Between two stages of a small car's gearbox, this part takes the torque of a 36-tooth acetal wheel and passes it to the next gear, 3.6 times slower. The wheel is 3 mm wide with a 4.95 mm bore, and both turn freely together on a 3 mm steel shaft or pin. The next gear has 36 teeth, module 0.7, profile shift −0.35, on an axis 16.1 mm away. Measured from the wheel's outer face, its teeth lie at 8 to 11 mm in one stage and at 5.5 to 9.5 mm in the other, and nothing may pass 11.7 mm. One design should serve both places: stall torque is 88 mN m, speed up to 2,800 rpm, and twenty are needed a year.

Ten teeth at module 0.7 give the 3.6 ratio, and a +0.35 profile shift thickens their roots and reduces the undercut that so few teeth would have. The root diameter is 5.7 mm, so 1.3 mm of metal remains over the 3.05 mm running bore.

At stall the teeth carry 88 / 3.5 = 25 N. Brass C360 bears that easily, cuts cleanly and runs on a steel pin with grease.

The teeth reach from 3 to 11.5 mm. That covers both positions of the next gear, so one part serves two stages and stays 0.2 mm short of its neighbour.

The first 3 mm is a spigot 5 mm across, knurled to key the acetal wheel, with a wall of nearly 1 mm round the bore. Spigot, tip circle and bore are turned in one chucking so that wheel and pinion share an axis. The part is then faced to length and hobbed.

CAD program (build123d, mm):

```python
"""Compound pinion."""

import math
from build123d import *

LEAD_IN = 0.3
MODULE = 0.7
PINION_Z = 10
SHIFT = 0.35
BACKLASH = 0.08
RUN_BORE = 3.05
WHEEL_W = 3
PINION_W = 8.5
SPIGOT_D = 5
SIDES = (-1, 1)
CUT = Mode.SUBTRACT


def polar(at, radius, angle):
    return at[0] + radius * math.cos(math.radians(angle)), at[1] + radius * math.sin(math.radians(angle))


def turned(profile, plane=Plane.XY, mode=Mode.ADD):
    """A profile of (radius, height), revolved about the plane's normal."""
    with BuildSketch(Plane(plane.origin, plane.x_dir, -plane.y_dir)) as outline:
        with BuildLine():
            Polyline(*profile, close=True)
        make_face()
    return revolve(outline.sketch, Axis(plane.origin, plane.z_dir), mode=mode)


def tip_radius(count):
    return MODULE * (count / 2 + 1 + (SHIFT if count == PINION_Z else -SHIFT))


def teeth(count, start, width):
    """Involute teeth of 20 degrees, the first along x; pinions are shifted out, wheels in."""
    shift, pressure = SHIFT if count == PINION_Z else -SHIFT, math.radians(20)
    pitch, tip = MODULE * count / 2, tip_radius(count)
    base, root = pitch * math.cos(pressure), tip - 2.25 * MODULE
    involute = lambda a: math.tan(a) - a
    thick = MODULE * (math.pi / 2 + 2 * shift * math.tan(pressure)) - BACKLASH
    half = lambda r: math.degrees(thick / 2 / pitch + involute(pressure) - involute(math.acos(min(base / r, 1))))
    flank = lambda r, side: polar((0, 0), r, side * half(r))
    with BuildSketch() as tooth:
        with BuildLine():
            for side in SIDES:
                ThreePointArc(*[flank(r, side) for r in (base, (base + tip) / 2, tip)])
            RadiusArc(flank(tip, -1), flank(tip, 1), -tip)
            Polyline(flank(base, -1), flank(root - 0.3, -1), flank(root - 0.3, 1), flank(base, 1))
        make_face()
    with BuildSketch(Plane.XY.offset(start)) as wheel:
        Circle(root)
        with PolarLocations(0, count):
            add(tooth.sketch)
    extrude(wheel.sketch, width, dir=(0, 0, 1))


def bored(d, z0, z1):
    """A through hole along z with a lead-in at both ends."""
    r = d / 2
    turned([(0, z0), (r + LEAD_IN, z0), (r, z0 + LEAD_IN), (r, z1 - LEAD_IN), (r + LEAD_IN, z1), (0, z1)], mode=CUT)


with BuildPart() as pinion:
    teeth(PINION_Z, WHEEL_W, PINION_W)
    turned([(0, 0), (SPIGOT_D / 2 - LEAD_IN, 0), (SPIGOT_D / 2, LEAD_IN), (SPIGOT_D / 2, WHEEL_W), (0, WHEEL_W)])  # knurled
    bored(RUN_BORE, 0, WHEEL_W + PINION_W)

result = pinion.part
```
